The cable between a bench generator and its hand-held head flexes all day, and each of its two ends needs protection where it enters a housing. Datum: the cable's axis, with y 0 at the holder's inner side and -y pointing out along the free cable.
- Cable: PVC sheath, 9 mm across, ending at y 3.5.
- Holder, at both ends: a seat from y 0 to y -4, with an opening 11 mm wide that closes to 10.5 mm high.
- At the generator, the part passes through a window 17 mm wide and 14 mm high.
- Load: 60 N of pull or push along the cable, and twist from the operator's hand.
- Indoors, with drips and damp cloths.
- 40,000 a year, two to a product.

The relief must hold the sheath without crushing the cores, then let the cable bend gradually. TPE of a grade that bonds to PVC is injection moulded straight onto the cable. Over 53 mm of 9 mm sheath, 60 N asks only 0.04 MPa of the bond.

The neck is 11 mm square and 4 mm long. Its flats stop twist, and closing the holder squeezes it by 0.5 mm. A collar 16 mm wide and 3 mm thick stands at each end, one for pull and one for push. Shearing off both sides of a collar means 60 N over 2 × 3 × 11 mm², about 0.9 MPa. The collars are no higher than the neck, so the part passes the window.

Outside, a 12 mm sleeve runs to y -50. Seventeen round grooves, 0.6 mm deep at 2.4 mm pitch, make it bend more easily than a plain sleeve.

The part in FreeCAD (millimetres):

```python
"""Cable relief."""

import FreeCAD as App
import Part
from FreeCAD import Vector

CABLE_D = 9
CABLE_RELIEF_L = 50
RELIEF_WALL = 1.5
RIB_PITCH = 2.4
NECK = 11
NECK_L = 4
COLLAR_W = 16
COLLAR_T = 3
SHEATH_IN, SHEATH_OUT = COLLAR_T + 0.5, 5  # where the sheath ends, and how much of it the mould grips beyond the relief


def sheath(cord, length):
    """The end of a bought cable, which its relief is moulded over."""
    return Part.makeCylinder(cord / 2, SHEATH_IN + length + SHEATH_OUT, Vector(0, SHEATH_IN, 0), Vector(0, -1, 0))


cord = CABLE_D
length = CABLE_RELIEF_L

r, root = cord / 2 + RELIEF_WALL, -NECK_L - COLLAR_T

# ribbed sleeve, revolved about y
outline = Part.makePolygon([
    Vector(r, root, 0),
    Vector(0, root, 0),
    Vector(0, -length, 0),
    Vector(r - 0.6, -length, 0),
    Vector(r, 1 - length, 0),
])
edges = list(outline.Edges)
last = Vector(r, 1 - length, 0)
for k in range(int((length + root - 2) / RIB_PITCH)):
    y = 3 + RIB_PITCH * k - length
    start, end = Vector(r, y - 0.6, 0), Vector(r, y + 0.6, 0)
    edges.append(Part.LineSegment(last, start).toShape())
    edges.append(Part.Arc(start, Vector(r - 0.6, y, 0), end).toShape())
    last = end
edges.append(Part.LineSegment(last, Vector(r, root, 0)).toShape())
profile = Part.Face(Part.Wire(edges))
relief = profile.revolve(Vector(0, 0, 0), Vector(0, 1, 0), 360)

# collars with the neck between them
collar = Part.makeBox(COLLAR_W, NECK_L + 2 * COLLAR_T, NECK, Vector(-COLLAR_W / 2, root, -NECK / 2))
collar = collar.makeFillet(0.5, [e for e in collar.Edges if e.BoundBox.ZLength > 1])
for x in (-NECK / 2 - COLLAR_W, NECK / 2):
    collar = collar.cut(Part.makeBox(COLLAR_W, NECK_L, NECK + 2, Vector(x, -NECK_L, -NECK / 2 - 1)))

relief = relief.fuse(collar).removeSplitter()
relief = relief.cut(sheath(cord, length))

result = relief
Part.show(result)
```
